A robot joint is closed by a thin plastic cap with 2 mm walls, held by only four M3 screws, and this part seals the joint between cap and housing against dust and coolant mist (IP54). The housing's rim is a 116 mm cylinder cut by a plane 19° off square, with a wall of 2.8 to 3.6 mm; the cap's seat, about 2 mm wide, stops parallel to that plane, 2 mm above it, and its skirt surrounds the gap at 58.1 to 58.2 mm radius from the cylinder's axis. The cap comes off for service and goes back on, and 15,000 pieces are needed a year.

Four screws on a thin cap can't press a solid rubber ring evenly; the cap would bow between them. Closed-cell foam needs little force and doesn't soak up coolant, so I cut the seal from 3 mm foam sheet. The cap's fixed 2 mm gap squeezes it by a third, which takes up the unevenness of a moulded seat.

A slanted cut through a cylinder is an ellipse, so the ring is one too: 57.9 mm across the short half axis and 57.9 / cos 19° = 61.2 mm along the long one. A round ring would have to be stretched and would creep off the rim. It is 3.2 mm wide at the sides, about the rim's own wall, and its outer edge lies just inside the cap's skirt, which keeps it in place. The cap's seat is narrower than the ring and squeezes only its outer 1.7 to 2 mm; the rest lies free inside the cap. A steel-rule die cuts the flat outline in one stroke.

The part in FreeCAD (millimetres):

```python
"""Large cap gasket."""

import math
import FreeCAD as App
import Part
from FreeCAD import Vector

SEAM_R = 58
SLANT = 19
GASKET_T = 3
GASKET_W = 3.2


def cos(angle):
    return math.cos(math.radians(angle))


def elliptic_disc(r):
    edge = Part.Ellipse(Vector(0, 0, 0), r / cos(SLANT), r).toShape()
    return Part.Face(Part.Wire([edge])).extrude(Vector(0, 0, GASKET_T))


gasket = elliptic_disc(SEAM_R - 0.1).cut(elliptic_disc(SEAM_R - 0.1 - GASKET_W))

result = gasket
Part.show(result)
```
